Between two side plates, 38 mm apart inside, one piece ties a toy robot's body together, carries its head and closes its gearbox; 200,000 are needed a year. Positions are (rearward, up) from the output axle, sideways from the middle: the plates have 3 mm sockets, 4 mm deep, opening 15 mm out at (−17.2, 17.5) and (16, 4); the head's 4.9 mm split stem drops from a deck at height 23 and catches at 13.5, and its 3 mm stop peg swings 45 degrees each way, 5.6 mm ahead. A 2 mm gear shaft ends 1 mm right at (−10.6, 6.1); on the output axle turn a 5.4 mm hub through the middle, 21 mm wheels on the left and, 6 to 8.4 mm right, a 24.6 mm gear that meshes below the body. The motor's side, 10.7 mm left, needs pressing into its cradle at (9.3, 12.2), and two 1 mm leads leave at the deck's rear edge, 3.8 and 6.8 mm left. At the corners the plates' bosses stand in by 3.5 mm at the deck and 2 mm at the floor, beside tabs for the front and rear covers.

So many things meet here that a deck, a floor and a middle wall in one moulding save several joints. Deck and middle wall are 1.6 mm and the floor 1.5 mm at the middle; draft thins the deck to 1.3 mm and the floor to 1.2 mm at the plates, and to 1.0 mm on the slopes of its dip. Two posts end in ribbed pegs that press into the plates' sockets, so no screw is needed.

The wall is pierced by 6.2 mm for the hub, and has a blind boss for the gear shaft with 0.4 mm of end room. A finger with a narrow ridge reaches the motor and overlaps it by 0.25 mm; the ridge crushes, and so takes up the scatter. Four sizes add up here (finger against posts, the plate's socket boss, the cradle's depth and the motor), and at 0.05 mm each they shift the overlap by up to 0.2 mm either way. An overlap of 0.04 mm could thus leave the finger 0.16 mm short of the motor; 0.25 mm leaves between 0.05 and 0.45 mm, which always presses the motor and stays within the ridge's height of 0.5 mm.

A flat floor would foul the 21 mm wheels, so it dips in the middle and clears them by 0.4 mm. A 21 mm wide slot lets the large gear through.

Under the deck a boss gives the stem 9.5 mm of bore, with a window below for its barbs. An arc slot ends the swivel, and two 1.3 mm slits take the leads. In ABS, parted in the middle wall, all the openings from above come from one slide.

The part in FreeCAD (millimetres):

```python
"""Gear frame. Deck, floor and middle wall between the side plates. x runs rearward and y up from the ground that the robot stands on, with the output axle at x = 0, y = 42; z = 0 is the middle, +z points to the left plate."""

import math
import FreeCAD as App
import Part
from FreeCAD import Vector

PITCH = 17
WALL, LEAD_IN, DRAFT = 1.6, 0.3, 1
PEG_D = 3
GRIP, SLIP = 0.2, 0.1  # a push fit grips by crush ribs, which still spring when flattened, and is free between them; both on the diameter
RIB_RAMP = 0.4
BARB_L = 1.7
FLANGE_T = 1.1
OUTER_PLANE = 5.8
TORSO_X, TORSO_Y, PLATE_T = 21.5, 21, 2
PLATE_IN = TORSO_Y - PLATE_T
UPPER_HOLES = ((12.6, 70), (15.3, 65.2))
UPPER_BOSS_L = 3.5
PLATE_BOSS_L = 2
DECK_Z = 65
OUTPUT_Z = 42
FLOOR_Z, SUMP_X, SUMP_Z, DRIVE_SLOT = 32.4, 5, 29.6, 21
POSTS, POST_BOSS_L = ((-17.2, 59.5), (16, 46)), 4
LEAD_D, LEAD_X, LEAD_Y = 1, 20.2, {-1: -6.8, 1: -3.8}  # where the motor's leads pass the deck
PINION = (0.5, 9, 0.35, 2.85, 1.65)
WHEEL = (0.5, 40, -0.35, 10.48, 9.25)  # long teeth keep the mesh when the load takes up the journals' play
STEP_L = 4.7
STEEL_D = 2
GEAR_SHAFT_L = 20
END_PLAY = 0.2
THRUST_PLAY = 0.05
CENTRES, CENTRES_ANGLE = PINION[0] * (PINION[1] + WHEEL[1]) / 2, 150
GEAR_X = CENTRES * math.cos(math.radians(CENTRES_ANGLE))
GEAR_Z = OUTPUT_Z + CENTRES * math.sin(math.radians(CENTRES_ANGLE))
GREEN_Y = (-9, -6.3)
OUTPUT_HUB_D = 5.4
MOTOR_D = 7
MOTOR_L = 16.5
MOTOR_Y, MOTOR_ANGLE = -14.2, 17
MOTOR_FACE = 12.8  # from the gear shaft
MOTOR_NIP = 0.25  # the finger's overlap with the motor: more than the scatter of 0.2, and with it less than the ridge's 0.5
CRADLE_RIBS = (MOTOR_FACE + 3.5, MOTOR_FACE + MOTOR_L - 4)
STEM_D = 5
STEM_L = 9.5
STOP_PIN_D = 3
STOP_PIN_R = 5.6
SWIVEL_RANGE = 45
SIDES = (-1, 1)


def polar(radius, angle):
    return Vector(radius * math.cos(math.radians(angle)), radius * math.sin(math.radians(angle)), 0)


def outline(points):
    return Part.Face(Part.makePolygon(points + points[:1]))


def symmetric(*half):
    """The points of an outline that is given by its right half, from the bottom up."""
    return [Vector(x, y, 0) for x, y in half] + [Vector(-x, y, 0) for x, y in reversed(half)]


def drafted(points, length, draft):
    """A prism from z = 0 to z = length whose sides lean inward; the points run counterclockwise."""
    inset = abs(length) * math.tan(math.radians(draft))
    tip = []
    for i, point in enumerate(points):
        u = (point - points[i - 1]).normalize()
        v = (points[(i + 1) % len(points)] - point).normalize()
        tip.append(point + Vector(0, 0, 1).cross(u + v) * (inset / (1 + u.dot(v))) + Vector(0, 0, length))
    return Part.makeLoft([Part.makePolygon(p + p[:1]) for p in (points, tip)], True, True)


def turned(*points):
    """A solid of revolution about z from (radius, z) points."""
    return outline([Vector(r, 0, z) for r, z in points]).revolve(Vector(0, 0, 0), Vector(0, 0, 1), 360)


def centred_box(dx, dy, dz, centre):
    return Part.makeBox(dx, dy, dz, centre - Vector(dx, dy, dz) * 0.5)


def upright(shape, y):
    """Turns a shape's z axis up and puts its origin at the height y."""
    return shape.transformed(App.Placement(Vector(0, y, 0), App.Rotation(Vector(1, 0, 0), -90)).toMatrix())


def bore(diameter, bottom, top, plain=None):
    """The room of a hole with a lead-in at each end, but for the end at z = plain: a floor, a catch, or a mouth in the mould's parting."""
    r = diameter / 2
    lower = [(r, bottom)] if bottom == plain else [(r + LEAD_IN, bottom), (r, bottom + LEAD_IN)]
    upper = [(r, top)] if top == plain else [(r, top - LEAD_IN), (r + LEAD_IN, top)]
    return turned((0, bottom), *lower, *upper, (0, top))


def peg(diameter, length):
    r = diameter / 2
    return turned((0, 0), (r, 0), (r, length - 2 * LEAD_IN), (r - LEAD_IN, length), (0, length))


def ribs(hole, end):
    """Four sharp crush ribs for a pin along z, with a ramp at the end."""
    core, crest = (hole - SLIP) / 2 - 0.05, (hole + GRIP) / 2
    square = outline([polar(crest + 0.02, angle) for angle in (0, 90, 180, 270)])
    return square.extrude(Vector(0, 0, end)).common(turned((0, 0), (crest, 0), (crest, end - RIB_RAMP), (core, end), (0, end)))


def ribbed_peg(hole, length, ribbed):
    """A peg on z = 0 whose ribs run up from its root, so that it draws out of the mould endwise."""
    return peg(hole - SLIP, length).fuse(ribs(hole, ribbed + RIB_RAMP))


def neck_hole():
    return upright(bore(STEM_D, 0, STEM_L, plain=0), DECK_Z - STEM_L)


def swivel_slot():
    """The arc in the deck that the neck base's stop pin runs in."""
    reach = SWIVEL_RANGE - math.degrees(0.15 / STOP_PIN_R)
    r = (STOP_PIN_D + 0.3) / 2
    start, stop = 180 - reach, 180 + reach
    inner, outer = STOP_PIN_R - r, STOP_PIN_R + r
    slot = Part.Wire([
        Part.Arc(polar(outer, start), polar(outer, 180), polar(outer, stop)).toShape(),
        Part.Arc(polar(outer, stop), polar(STOP_PIN_R, stop) + polar(r, stop + 90), polar(inner, stop)).toShape(),
        Part.Arc(polar(inner, stop), polar(inner, 180), polar(inner, start)).toShape(),
        Part.Arc(polar(inner, start), polar(STOP_PIN_R, start) + polar(r, start - 90), polar(outer, start)).toShape(),
    ])
    return upright(Part.Face(slot).extrude(Vector(0, 0, WALL + 0.3)), DECK_Z - WALL - 0.3)


def lead_slits():
    """A slit for each motor lead, which the rear cover closes; the lead's knot can't pass it."""
    slits = []
    r, x = (LEAD_D + 0.3) / 2, LEAD_X - 0.5
    for y in LEAD_Y.values():
        a, b = Vector(TORSO_X, y + r, 0), Vector(x, y + r, 0)
        c, d = Vector(x, y - r, 0), Vector(TORSO_X, y - r, 0)
        slit = Part.Wire([
            Part.LineSegment(a, b).toShape(),
            Part.Arc(b, Vector(x - r, y, 0), c).toShape(),
            Part.LineSegment(c, d).toShape(),
            Part.LineSegment(d, a).toShape(),
        ])
        slits.append(upright(Part.Face(slit).extrude(Vector(0, 0, WALL + 0.6)), DECK_Z - WALL - 0.3))
    return slits


end, post = TORSO_X - 0.1, PLATE_IN - POST_BOSS_L
finger = polar(sum(CRADLE_RIBS) / 2, MOTOR_ANGLE)

# middle wall
wall = outline(symmetric((SUMP_X, SUMP_Z + 0.5), (SUMP_X + 5, FLOOR_Z + 0.5), (TORSO_X - 1.5, FLOOR_Z + 0.5), (TORSO_X - 1.5, DECK_Z - 0.5)))
frame = wall.extrude(Vector(0, 0, WALL)).translated(Vector(0, 0, -WALL / 2))
deck = symmetric((end, DECK_Z - WALL), (end, DECK_Z))
# the floor dips under the gearbox's wheels
underside = ((SUMP_X, SUMP_Z), (SUMP_X + 5, FLOOR_Z), (end, FLOOR_Z))
floor = symmetric(*underside, *[(x, z + WALL - 0.1) for x, z in reversed(underside)])
frame = frame.multiFuse([drafted(points, way * PLATE_IN, DRAFT / 2) for points in (deck, floor) for way in SIDES])

# room for the plates' bosses and the covers' tabs at the deck's and the floor's corners
for side in SIDES:
    for way in SIDES:
        frame = frame.cut(centred_box(2 * (end - UPPER_HOLES[0][0] + 2), 2 * WALL + 1, 2 * UPPER_BOSS_L + 0.4, Vector(side * end, DECK_Z, way * PLATE_IN)))
        frame = frame.cut(centred_box(2 * (end - PITCH + 3.5), 2 * WALL + 1, 2 * PLATE_BOSS_L + 0.6, Vector(side * end, FLOOR_Z, way * PLATE_IN)))
# the drive gear's way through the floor
frame = frame.cut(centred_box(DRIVE_SLOT, 2 * (FLOOR_Z - SUMP_Z) + 1, PLATE_IN, Vector(0, FLOOR_Z, FLANGE_T + 0.5 - OUTER_PLANE - PLATE_IN / 2)))

frame = frame.fuse(Part.makeCylinder(STEM_D / 2 + 1.3, STEM_L - 0.5, Vector(0, DECK_Z - STEM_L, 0), Vector(0, 1, 0)))
# a window under the swivel's bore, which the neck's barbs spring into
frame = frame.cut(Part.makeBox(STEM_D + 2, BARB_L + 0.6, 2 * WALL, Vector(-STEM_D / 2 - 1, DECK_Z - STEM_L - BARB_L - 0.6, -WALL)))
frame = frame.cut(neck_hole())
frame = frame.cut(swivel_slot())
for slit in lead_slits():
    frame = frame.cut(slit)

root = PEG_D / 2 + 0.6
for way in SIDES:
    for x, z in POSTS:
        frame = frame.fuse(Part.makeCone(root, root - post * math.tan(math.radians(DRAFT)), post, Vector(x, z, 0), Vector(0, 0, way)))
        place = App.Placement(Vector(x, z, way * post), App.Rotation(Vector(1, 0, 0), 90 - 90 * way))
        frame = frame.fuse(ribbed_peg(PEG_D, POST_BOSS_L - 0.6, 2).transformed(place.toMatrix()))

# a finger whose crush ridge presses the motor into its cradle
finger_l = -MOTOR_Y - MOTOR_D / 2 + MOTOR_NIP - 0.5
lean = finger_l * math.tan(math.radians(DRAFT))
ridge = lean + 0.5 * math.tan(math.radians(42))
sections = []
for inset, z in ((0, 0), (lean, finger_l), (ridge, finger_l + 0.5)):
    x, y = 1.5 / 2 - inset, 5 / 2 - inset
    sections.append(Part.makePolygon([Vector(-x, -y, z), Vector(x, -y, z), Vector(x, y, z), Vector(-x, y, z), Vector(-x, -y, z)]))
place = App.Placement(Vector(GEAR_X, GEAR_Z, 0) + finger, App.Rotation(Vector(0, 0, 1), MOTOR_ANGLE))
frame = frame.fuse(Part.makeLoft(sections, True, True).transformed(place.toMatrix()))

thrust = -GREEN_Y[1] - STEP_L - THRUST_PLAY
seat = thrust + GEAR_SHAFT_L - PLATE_IN + 2 * END_PLAY
frame = frame.fuse(Part.makeCylinder(STEEL_D / 2 + 1, seat + 1.1, Vector(GEAR_X, GEAR_Z, thrust - seat - 1.1)))
frame = frame.cut(bore(STEEL_D + SLIP, -seat, 0, plain=-seat).translated(Vector(GEAR_X, GEAR_Z, thrust)))
frame = frame.cut(bore(OUTPUT_HUB_D + 0.8, -WALL / 2, WALL / 2).translated(Vector(0, OUTPUT_Z, 0)))

result = frame.removeSplitter()
Part.show(result)
```
